We need the fixed half of a reel clamp for a fishing rod: it holds the front toe of the reel's foot while a screwed hood pushes from behind. Take the hood's mouth as datum. The plastic seat it goes on has a round boss, 28.35 mm across, from the mouth to 16.5 mm ahead, and a foam grip begins at 17 mm. On the reel's side the boss is cut away for 13.5 mm, down to a bed of 13.25 mm radius. The rod's tube, 23.4 mm across, runs through the middle. Toes are 12 to 16 mm wide and 1.4 to 2 mm thick; each must be pressed down on the bed as it is pushed in. The part gets wet and is rubbed by hands. Make 50,000 a year.

The hood is a cup with a bulge, a natural shape for deep drawing, and stainless 304 takes the wet. The sheet is 0.5 mm thick.

The cup has a 28.6 mm bore, which leaves 0.25 mm on the diameter for glue on the boss, and it is 17 mm long, up to the grip. Its bottom meets the boss's end, which sets its place; the glue holds it against the reel's forward push. A 24 mm hole is pierced there for the tube, and the corner has a 1 mm inside radius so the sheet draws without tearing.

The bulge is the pocket. Its roof stands 3.15 mm over the bed at the mouth and falls at 8 degrees to about 1 mm at 15 mm depth. A 2 mm toe jams by about 8 mm and a 1.4 mm toe by about 12 mm, both within the 13.5 mm of room. The pocket only narrows inward, so the punch pulls straight out.

Trimming alone would leave the mouth a square edge of 0.5 mm sheet, which can cut the hands that rub it. So the hood is tumbled after trimming, until the burr is gone and the edge's corners are rounded to about 0.2 mm. It is then washed clean of grit and grease, so that the glue holds. The model shows the hood as trimmed, so the drawing for the press shop must ask for the tumbling and the rounding in a note.

CAD program (CadQuery, mm):

```python
"""Fixed hood."""

import math
import cadquery as cq

CORNER = 2  # inside radius of a drawn cup, in thicknesses
HOOD_T, HOOD_BORE, HOOD_L = 0.5, 28.6, 17
HOOD_HOLE, POCKET_R, POCKET_X = 24, 12.5, 3.9  # the pocket's mouth stands 3.15 over the bed
POCKET_SLOPE, POCKET_L = 8, 15.3  # its roof falls to 1 over the bed, and wedges the toe down on it


def pocket(skin):
    """The wedge-shaped room for a toe of the reel's foot, from a hood's mouth inward."""
    mouth = cq.Wire.makeCircle(POCKET_R + skin, cq.Vector(POCKET_X, 0, 0), cq.Vector(0, 0, 1))
    slope = math.radians(POCKET_SLOPE)
    room = cq.Solid.extrudeLinear(mouth, [], cq.Vector(-POCKET_L * math.tan(slope), 0, POCKET_L))
    return cq.Workplane(obj=room)


def fixed_hood_form(skin):
    r, top = HOOD_BORE / 2 + skin, HOOD_L - HOOD_T + skin
    return (
        cq.Workplane("XY")
        .circle(r)
        .extrude(top)
        .faces(">Z")
        .edges()
        .fillet(CORNER * HOOD_T + skin)
        .union(pocket(skin))
    )


# As trimmed: tumbling then takes off the burr and rounds the mouth's edges to about 0.2
hood = (
    fixed_hood_form(HOOD_T)
    .cut(fixed_hood_form(0))
    .faces(">Z")
    .workplane(origin=(0, 0, 0))
    .hole(HOOD_HOLE)
)

result = hood
```
